A draw-out circuit breaker stands in a switchboard on its two steel side walls. Design the part that bolts the left wall down. Measure back from the wall's front edge, up from the floor, and out from the wall's outer face.

- Floor: two M8 bolts, 92 and 280 mm back, 18.5 out.
- Wall: M5 bolts 80 and 315 back, 17 up. An M10 earth bolt 131 back, 17 up; its 20 mm washer needs a conducting seat.
- Keep clear of a turning 22 mm shaft end, 1 mm proud, 232 back and 31 up, and of an 8 mm screw head, 3.1 high, 152 back and 27 up.
- Room: from 59 to 336 back, 45 up, 57 out.
- The wall's sole starts 61 back. Drawn out, 550 N of breaker hangs 137 mm ahead of the datum, so the rear bolt holds 550 x 198/219/2 = 250 N.
- Dry indoor air; 2,000 a year.

The part has to turn a vertical wall into a bolting face, so it is one angle of 3 mm S235, laser-cut and bent once.

- The floor leg is 30 mm wide and holds the whole 16 mm washer of each M8 bolt.
- The rear bolt's 250 N acts 15.5 mm from the upright leg. Counting only 31 mm of length, that gives 250 x 15.5/(31 x 3²/6) = 83 MPa, well below the steel's 235.
- The upright leg is 27 mm high, so it backs the earth washer up to its top edge. The bend's inner radius ends 6 mm up, 1 mm below that washer.
- Two round notches in the top edge clear the shaft end by 1.5 mm and the screw head by 1 mm. The foot lies flat on the wall, so neither could lie under it.
- Zinc plating keeps the earth washer's seat conducting; paint would insulate it.

The part in FreeCAD (millimetres):

```python
"""Left foot. x = 0 is the breaker's middle: the wall's outer face lies at x = -202.5, and out is toward -x.
y runs back from the wall's front edge, and z up from the floor."""

from math import cos, radians, sin
import FreeCAD as App
import Part
from FreeCAD import Vector


def polar(centre, radius, angle):
    return (centre[0] + radius * cos(radians(angle)), centre[1] + radius * sin(radians(angle)))


FOOT_X = 232.5
SIDE_T, SIDE_OUT = 3, 202.5
FOOT_SCREWS, EARTH_BOLT, BOND_SCREW = [(80, 17), (315, 17)], (131, 17), (152, 27)
MOUNT_X = 221
MOUNT_Y = (92, 280)
CROSS_SHAFT = (232, 31)


def handed(part, side):
    """A right-hand piece, or for the left side its mirror image."""
    return part if side > 0 else part.mirror(Vector(0, 0, 0), Vector(1, 0, 0))


side = -1

x = (SIDE_OUT, SIDE_OUT + SIDE_T)
y0, y1 = 64, 329
r = SIDE_T  # the inner radius is one thickness
bend = (x[1] + r, SIDE_T + r)


def point(px, pz):
    return Vector(px, y0, pz)


# The section of the bent sheet, in (x, z)
inner = [point(*polar(bend, r, a)) for a in (180, 225, 270)]
outer = [point(*polar(bend, r + SIDE_T, a)) for a in (270, 225, 180)]
top_out, top_in = point(x[0], 27), point(x[1], 27)
end_top, end_bottom = point(FOOT_X, SIDE_T), point(FOOT_X, 0)
section = Part.Wire([
    Part.makeLine(top_out, top_in),
    Part.makeLine(top_in, inner[0]),
    Part.Arc(*inner).toShape(),
    Part.makeLine(inner[2], end_top),
    Part.makeLine(end_top, end_bottom),
    Part.makeLine(end_bottom, outer[0]),
    Part.Arc(*outer).toShape(),
    Part.makeLine(outer[2], top_out),
])
foot = Part.Face(section).extrude(Vector(0, y1 - y0, 0))

# Round the two free corners of the flange
corners = [e for e in foot.Edges
           if e.CenterOfMass.x > FOOT_X - 0.01 and abs(e.Length - SIDE_T) < 0.01]
foot = foot.makeFillet(4, corners)

# Holes and notches through the upright wall, as (y, z) and diameter
wall_holes = [(CROSS_SHAFT, 25), (BOND_SCREW, 10), (EARTH_BOLT, 10.5)] + [(p, 5.5) for p in FOOT_SCREWS]
cutters = [Part.makeCylinder(d / 2, SIDE_T + 2, Vector(x[0] - 1, y, z), Vector(1, 0, 0))
           for (y, z), d in wall_holes]
# Mounting holes through the flange
cutters += [Part.makeCylinder(9 / 2, SIDE_T + 2, Vector(MOUNT_X, y, -1)) for y in MOUNT_Y]
foot = foot.cut(cutters).removeSplitter()

result = handed(foot, side)
Part.show(result)
```
